Where two 25 mm tubes of a folding chair cross, a 6 mm rivet lets them turn, and a spring squeezes the joint with about 600 N so that friction keeps the folded chair shut. We need the piece that sits on each tube and gives it a flat rubbing face, square to the rivet and 13.85 mm from the tube's axis at the rivet, although the tube runs 2.4 degrees off square. The same piece also goes under the 18 mm disc spring; it sees sand and water, and 300,000 are used each year.

A flat washer would touch a skew round tube at one point, and the spring's force would soon dent it. So one face is hollowed to the tube's 12.5 mm radius, and the hollow is tilted by the same 2.4 degrees, which brings the other face square to the rivet.

That face is 19 mm across, so it carries the whole 18 mm spring. With a 6.4 mm bore it has about 250 mm², and where two washers rub, 600 N presses it with 2.4 MPa, low enough for nylon. The spring bears only on its rim, and its cone stands 2.9 degrees off the face. Once it has sunk 0.05 mm into the nylon, it rests on a ring 1 mm wide, about 53 mm², with 11 MPa, which nylon also bears.

The wings rise to 4 mm and embrace the tube, so the washer can't turn on it and the rubbing stays between the flat faces. Under the tube the wall thins to 0.9 mm at one end, so the washer must be fitted the right way round.

It is moulded in black PA6. The rim is straight for 0.8 mm and drafted by 1 degree above that, and the gate sits on the rim, clear of both working faces.

The model, in OpenSCAD:

```openscad
// Saddle washer. Its hollow fits 25 mm tube, a limb of the chair's seat frame,
// and slopes with the limb's skew, so that its flat face stands square to the
// rivet. The flat face lies on z = 0, and the tube's axis crosses the rivet's
// at z = SADDLE_FACE.

$fn = 96;

TUBE_D = 25;
LEG_X = 272.5;
LIMB_ANGLE = 32;
WASHER_BORE = 6.4;
WASHER_D = 16;
WASHER_T = 2;
SADDLE_D = 19;
SADDLE_H = 4;
SADDLE_LAND = 0.8;  // the rim is straight so far, and drafted above
DRAFT = 1;
TUBE_R = TUBE_D / 2;
LIMB_TO_PIVOT = LEG_X / cos(LIMB_ANGLE);
SKEW = (TUBE_D + WASHER_T) / 2 / LIMB_TO_PIVOT;
LIMB_R = TUBE_R * norm([1, SKEW]) + SKEW * WASHER_D / 2;  // from a limb's axis to the face of the flat 16 mm washer at its other rivets
SADDLE_FACE = LIMB_R + WASHER_T / 2;  // from a limb's axis to the flat face of a saddle washer

module tube() {
    translate([0, 0, SADDLE_FACE])
        rotate([atan(SKEW) - 90, 0, 0])
            cylinder(r = TUBE_R, h = 2 * SADDLE_D, center = true);
}

module washer() {
    difference() {
        rotate_extrude()
            polygon([
                [WASHER_BORE / 2, 0],
                [SADDLE_D / 2, 0],
                [SADDLE_D / 2, SADDLE_LAND],
                [SADDLE_D / 2 - (SADDLE_H - SADDLE_LAND) * tan(DRAFT), SADDLE_H],
                [WASHER_BORE / 2, SADDLE_H]
            ]);
        tube();
    }
}

washer();
```
